Two ball bearings on a motor shaft need their inner rings held 8 mm apart. Design the piece between them; 1,500 a year.

Datum is the face of the lower inner ring, height 0. That ring has a 15 mm bore and is 17 mm outside, with its shield starting just beyond. The upper ring's face is at 8 mm; it has a 17 mm bore and is 19.9 mm outside. The shaft between them is 15 mm, aluminium, and turns with the rings.

A nut clamps the set with 1.4 kN. The piece must touch inner rings only, and its ends must be parallel or the bearings will tilt.

Around it stands the fixed housing: a spring washer with an 18.2 mm bore from 0 to 0.9 mm, then a 19.4 mm bore up to 2 mm, then 24.4 mm. The piece is put in from below, before the washer, through that 19.4 mm bore.

The two rings don't match: a plain sleeve, 17 mm outside to suit the lower ring, would miss the upper ring, whose bore is 17 mm. So the spacer is stepped. It is 17 mm outside at the lower end and widens by a cone to a head of 19 mm, 2 mm long, which bears on the upper ring and still passes the 19.4 mm bore.

The bore is 15.1 mm, free on the shaft. The thin end has a 0.95 mm wall. Its face keeps 38 mm² between the broken edges, so 1.4 kN gives 37 MPa, little for 6061-T6. Aluminium also grows with the shaft, so the clamping force changes less with heat than it would with a steel spacer.

It is turned from tube and faced to 8 mm length so that the ends are parallel. Edges are broken by 0.1 mm, and the bore has a 0.3 mm chamfer at the head.

The model, in CadQuery:

```python
"""Bearing spacer."""

import cadquery as cq

LEAD_IN = 0.3
EDGE = 0.1  # broken edges
REAR_BEARING = (15, 21, 4, 17, 19.2)  # 6702
FRONT_BEARING_Z, REAR_BEARING_Z = 22, 10
SPACER_Z = REAR_BEARING_Z + REAR_BEARING[2]
SPACER_BORE, SPACER_D, SPACER_HEAD_D, SPACER_HEAD_H = 15.1, 17, 19, 2  # each end touches an inner ring only
SPACER_OUTSIDE = [
    (SPACER_D - 2 * EDGE, SPACER_Z), (SPACER_D, SPACER_Z + EDGE), (SPACER_D, FRONT_BEARING_Z - 2 * SPACER_HEAD_H),
    (SPACER_HEAD_D, FRONT_BEARING_Z - SPACER_HEAD_H), (SPACER_HEAD_D, FRONT_BEARING_Z - EDGE), (SPACER_HEAD_D - 2 * EDGE, FRONT_BEARING_Z)]
SPACER_INSIDE = [(SPACER_BORE + 2 * EDGE, SPACER_Z), (SPACER_BORE, SPACER_Z + EDGE), (SPACER_BORE, FRONT_BEARING_Z - LEAD_IN), (SPACER_BORE + 2 * LEAD_IN, FRONT_BEARING_Z)]


def half_section(profile, foot=0):
    """A turned piece's section in the XZ plane, lowered by the height of its foot."""
    return cq.Workplane("XZ").polyline([(d / 2, z - foot) for d, z in profile]).close()


spacer = half_section(SPACER_OUTSIDE + SPACER_INSIDE[::-1], SPACER_Z).revolve(360, (0, 0, 0), (0, 1, 0))

result = spacer
```
